The small motor that rides on a delta robot's platform needs a closed housing against wiping water and crumbs. Take the platform's top face as zero: a ring 61.9 mm across and 12 mm high stands on it, with M3 threads 8 mm up at 60°, 180° and 300°. The motor is 40 mm square and ends 96 mm up. At 120° its two sockets, 12 mm across, reach 30 mm from the axis, 47 and 71 mm up; their 15 mm plugs enter from outside through rubber grommets for 19 mm holes, with 22 mm flanges. Everything accelerates at 3 g. Yearly need: 100.

The can has to drop over the sockets, which reach 30 mm from the axis, and then sit on a 61.9 mm ring. A 62 mm bore does both, with 0.4 mm to spare at the edges of the 12 mm sockets. It is 100 mm deep, so the motor's end has 4 mm above it.

For 100 a year I turn it from 6061 bar; a deep-drawn cup would need tools. The outside is 70 mm, leaving a 4 mm wall and a 3 mm roof, with a 3 mm radius on top so that water runs off. It weighs about 0.25 kg, more than a sheet can would.

That wall lets me mill two flats, 23 mm across and 2 mm deep, where the grommets' flanges seal; on the round they would gape. The 19 mm holes leave 5 mm of metal between them. Three 3.4 mm holes near the foot take the screws.

The model, in OpenSCAD:

```openscad
// Motor can. z = 0 is the middle of the platform's thickness, 9 mm below its top face, so the can's foot is at z = 9.

$fn = 180;
eps = 0.01;

CLEAR_3 = 3.4;
LEAD_IN = 0.5;
PLATFORM_T = 18;
RING_D = 62;
CAN_SCREW_Z = 17;
CAN_D = 70;
CAN_TOP = 112;
CAN_ROOF = 3;
TOOL_PLUG_ANGLE = 120;
GROMMET_D = 19;
TOOL_PLUGS_Z = [56, 80];   // the motor's two sockets, 47 and 71 above the platform's top face

CAN_SCREW_ANGLES = [60, 180, 300];
CAN_EDGE = 3;
CAN_FLAT = 2;
CAN_SPOT_D = 23;

foot = PLATFORM_T / 2;

// Round features along Z, with a rounded top edge.
module barrel(d, z0, z1, edge) {
    translate([0, 0, z0])
        rotate_extrude()
            hull() {
                square([d / 2, z1 - z0 - edge]);
                square([d / 2 - edge, z1 - z0]);
                translate([d / 2 - edge, z1 - z0 - edge])
                    circle(edge);
            }
}

// A blind hole that runs outwards, from a radius and a height.
module drill_out(d, depth, r, angle, z) {
    rotate([0, 0, angle])
        translate([r, 0, z])
            rotate([0, 90, 0])
                cylinder(d = d, h = depth);
}

// The can's bore, from the foot up to the roof, with its lead-in.
module bore() {
    translate([0, 0, foot - eps]) {
        cylinder(d = RING_D, h = CAN_TOP - CAN_ROOF - foot + eps);
        cylinder(r1 = RING_D / 2 + LEAD_IN + eps, r2 = RING_D / 2, h = LEAD_IN + eps);
    }
}

difference() {
    barrel(CAN_D, foot, CAN_TOP, CAN_EDGE);
    bore();
    for (angle = CAN_SCREW_ANGLES)
        drill_out(CLEAR_3, 6, RING_D / 2 - 1, angle, CAN_SCREW_Z);
    // spot faces and holes for the plugs' grommets
    for (z = TOOL_PLUGS_Z) {
        drill_out(CAN_SPOT_D, 5, CAN_D / 2 - CAN_FLAT, TOOL_PLUG_ANGLE, z);
        drill_out(GROMMET_D, CAN_D / 2, 0, TOOL_PLUG_ANGLE, z);
    }
}
```
